In a robot arm's fork joint a reducer carries one side, and this part carries the other: it is fixed to the fork's cheek, supports the inner ring of a 50 × 65 × 7 mm ball bearing, and lets a harness 18 mm thick pass along the axis with room to bend. From the cheek's outer seat as zero, the cheek has a 66 mm bore through its 7.5 mm web and six M4 threads on a 75 mm circle in a pocket 85 mm across, and the bearing lies 9 to 16 mm inward. It goes in from outside after the bearing, must leave the reducer to set the joint's axis and side position, and takes up to 1.8 kN radially; two per arm make 3,000 a year.

C45 steel gives the bearing's ring a harder seat than aluminium would, and strength sets no limit. With 42 mm inside and 50 mm outside, the bending at its root is about 1,800 × 4 = 7,200 N mm on a section modulus of 6,160 mm³, or just over 1 MPa. The bore can therefore go to the harness.

The reducer has to locate the joint, so the fits give way here. The 65.91 mm pilot has 0.09 mm of play in the cheek and can find the reducer's axis. The journal is 7.5 mm long under a 7 mm ring, which leaves 0.5 mm of float, and at 49.97 mm it slides into the ring.

A flange 84 mm across and 4 mm thick takes the six screws. Journal, pilot and flange are turned in one chucking from hollow bar, so they run true to each other. The steel is blackened.

CAD program (FreeCAD, mm):

```python
"""Pivot. z = 0 is the inner end of its journal and z points outward; the flange bears on the cheek's outer seat at z = 16."""

import math
import FreeCAD as App
import Part
from FreeCAD import Vector

UP = Vector(0, 0, 1)
LEAD = 0.5
CLEARANCE = {2.5: 2.9, 3: 3.4, 4: 4.5, 5: 5.5, 6: 6.6, 10: 11}


def polar(r, angle):
    return r * math.cos(math.radians(angle)), r * math.sin(math.radians(angle))


LINK_HALF = 60
SEAT_Y = 69
SUPPORT_BEARING = (50, 65, 7)  # 6810
PIVOT_FLANGE, PIVOT_PILOT, PIVOT_CIRCLE, PIVOT_BORE, PIVOT_T = 84, 66, 75, 42, 4
PIVOT_SCREWS = [polar(PIVOT_CIRCLE / 2, 5 + 60 * k) for k in range(6)]
SLIP = 0.03  # comes off every spigot and journal that slides home
END_FLOAT = 0.5  # the reducer locates each link; the fork's far bearing is free by this much along its journal

PIVOT_SEAT, PIVOT_FLOAT = SEAT_Y - LINK_HALF + SUPPORT_BEARING[2], 0.09  # the pilot's play lets it find the reducer's axis

journal_r = (SUPPORT_BEARING[0] - SLIP) / 2
journal_end = SUPPORT_BEARING[2] + END_FLOAT
shoulder_r = 54 / 2
shoulder_end = SUPPORT_BEARING[2] + 2
pilot_r = (PIVOT_PILOT - PIVOT_FLOAT) / 2
flange_r = PIVOT_FLANGE / 2
bore_r = PIVOT_BORE / 2
top = PIVOT_SEAT + PIVOT_T

# The half section (r, z); outer corners are chamfered
PIVOT = [
    (bore_r + LEAD, 0),
    (journal_r - LEAD, 0),
    (journal_r, LEAD),
    (journal_r, journal_end),
    (shoulder_r - LEAD, journal_end),
    (shoulder_r, journal_end + LEAD),
    (shoulder_r, shoulder_end),
    (pilot_r - LEAD, shoulder_end),
    (pilot_r, shoulder_end + LEAD),
    (pilot_r, PIVOT_SEAT),
    (flange_r - LEAD, PIVOT_SEAT),
    (flange_r, PIVOT_SEAT + LEAD),
    (flange_r, top - LEAD),
    (flange_r - LEAD, top),
    (bore_r + LEAD, top),
    (bore_r, top - LEAD),
    (bore_r, LEAD),
]
section = Part.Face(Part.makePolygon([Vector(r, 0, z) for r, z in PIVOT + PIVOT[:1]]))
piece = section.revolve(Vector(0, 0, 0), UP, 360)

# flange screws
cuts = [Part.makeCylinder(CLEARANCE[4] / 2, PIVOT_T + 2, Vector(-x, y, PIVOT_SEAT - 1), UP) for x, y in PIVOT_SCREWS]

result = piece.cut(cuts)
Part.show(result)
```
